A two-piece collar covers the wrist lock of a prosthetic hand and carries the lock's torque into the hub. This is the half with the key. Heights are from the socket ring's 53 mm shoulder, which turns just below. The seam lies along x, this half on -y; angles run from +x.

- Hub: 44 mm diameter between heights 7.7 and 11.7, to be hooked from below. Its 2 mm pin stands out 1.5 mm at 270°, height 9.7.
- Socket ring's crown: 41 mm diameter, up to 3.7, turning inside.
- Key: 8.9 x 3.9 mm, corners 0.8, sliding radially at 235°, height 4.0. A lug behind it reaches radius 20.8 and stands up to 7.3.
- Other half: M2.5 threads, 5.2 mm deep, at x = ±23, height 4.0, square to the seam.
- Palm cover starts at 12.3, about 47 mm across.
- 4 N m from key to pin; sweat; visible.
- 2,000 needed yearly.

The half starts as a full ring turned from 6061-T6 tube. Window and screw seats are milled before it is halved, so all of them are located from one round part.

Outside it is flush with the 53 mm shoulder and tapers to 47 mm at the palm. The bore is 41.6 mm, 0.3 mm clear of the crown all round. It steps out to 44 mm at the hub, which leaves a 1.2 mm lip hooked underneath. Each half stops 0.1 mm short of the seam, so the screws clamp the hub and not each other's faces.

The 9 x 4 mm window gives the key 0.05 mm a side, and the bore's wall stops its lug. The pin has a blind 2.05 mm hole, 1.8 mm deep, invisible from outside. It takes 4000 / 22.75 = 176 N, or 176 / (2 x 1.3) = 68 MPa, allowing for the pin's chamfer.

The M2.5 heads sink into 4.8 mm recesses. These run out through the rim at a shallow angle, so a 3 mm hole blunts each feather edge. Satin nickel protects it from sweat.

CAD program (build123d, mm):

```python
"""Back collar. The half with the key's window. Two screws draw the halves onto the hub, and a pin carries the key's torque.
Z is the brief's height plus 15.8. KEY_ANGLE and SEAM_ANGLE are the whole hand's; the key's angle from the seam is their difference, 235."""

import math
from build123d import *

DOWEL_RUN = 2.05
CLEARANCE = {1.6: 1.8, 2: 2.2, 2.2: 2.4, 2.5: 2.7, 3: 3.2}
SPIGOT_R = 23.5
COLLAR_R, COLLAR_Z, COLLAR_CONE_Z, WRIST_TOP = 26.5, 16, 23.8, 28
SEAM_ANGLE = -43
SEAM = 0.2
CLAMP_R = 23
CLAMP_Z = 19.8
CLAMP_SEAT = 5.5
CLAMP_RECESS = 4.8
RECESS_END = (17, 3, 1.3)  # angle from the seam, diameter and depth of a hole that blunts each recess's feather edge
KEY_ANGLE = 192
KEY_SIZE = (9, 4)
KEY_CORNER = 0.8
CROWN_R = (19, 20.5)
HUB_R = 22
HUB_Z = 23.5
HUB_TOP = 27.5


def polar(radius, angle):
    return radius * math.cos(math.radians(angle)), radius * math.sin(math.radians(angle))


def facing(at, y, way):
    """Places a screw at (x, z) with its head toward way * y."""
    return Pos(at[0], y, at[1]) * Rot(-90 * way, 0, 0)


CLAMPS = [facing((side * CLAMP_R, CLAMP_Z), -CLAMP_SEAT, -1) for side in (1, -1)]
UP = (Align.CENTER, Align.CENTER, Align.MIN)
CUT = Mode.SUBTRACT


def outline(plane, corners):
    """A polygon; a corner's third number rounds it."""
    with BuildSketch(plane) as sketch:
        with BuildLine():
            Polyline(*[corner[:2] for corner in corners], close=True)
        make_face()
        for u, v, radius in (corner for corner in corners if len(corner) == 3):
            fillet(sketch.vertices().sort_by_distance((u, v, 0))[0], radius)
    return sketch.sketch


def hole(at, way, diameter, depth, countersink=0.0):
    """A hole from a point on a face, along way."""
    with Locations(Plane(at, z_dir=way)):
        Cylinder(diameter / 2, depth, align=UP, mode=CUT)
        if countersink:
            Cone(countersink / 2, diameter / 2, (countersink - diameter) / 2, align=UP, mode=CUT)


def turned(profile):
    revolve(outline(Plane.XZ, profile), Axis.Z)


COLLAR_BORE_R = CROWN_R[1] + 0.3
COLLAR_OUTSIDE = [(SPIGOT_R, WRIST_TOP), (COLLAR_R, COLLAR_CONE_Z), (COLLAR_R, COLLAR_Z)]
COLLAR_INSIDE = [(HUB_R + 0.3, WRIST_TOP), (HUB_R, WRIST_TOP - 0.3), (HUB_R, HUB_Z), (COLLAR_BORE_R, HUB_Z), (COLLAR_BORE_R, COLLAR_Z)]
COLLAR_PIN_Z = (HUB_Z + HUB_TOP) / 2
COLLAR_PIN_HOLE = 1.8
RECESS_ENDS = [((*polar(COLLAR_R, angle), CLAMP_Z), (*polar(-1, angle), 0), *RECESS_END[1:]) for angle in (-RECESS_END[0], 180 + RECESS_END[0])]


def collar_half(side):
    with BuildPart() as half:
        turned(COLLAR_OUTSIDE + COLLAR_INSIDE[::-1])
        split(bisect_by=Plane((0, side * SEAM / 2, 0), z_dir=(0, side, 0)), keep=Keep.TOP)
    return half.part


with BuildPart() as collar:
    add(collar_half(-1))
    for clamp, end in zip(CLAMPS, RECESS_ENDS):
        hole(*end)
        hole(clamp.position, (0, -1, 0), CLAMP_RECESS, 20)
        hole(clamp.position, (0, 1, 0), CLEARANCE[2.5], CLAMP_SEAT)
    hole((0, 0, COLLAR_PIN_Z), (0, -1, 0), DOWEL_RUN, HUB_R + COLLAR_PIN_HOLE)
    with BuildSketch(Plane.YZ.rotated((0, 0, KEY_ANGLE - SEAM_ANGLE))):
        with Locations((0, CLAMP_Z)):
            RectangleRounded(*KEY_SIZE, KEY_CORNER)
    extrude(amount=COLLAR_R + 1, mode=CUT)

result = collar.part
```
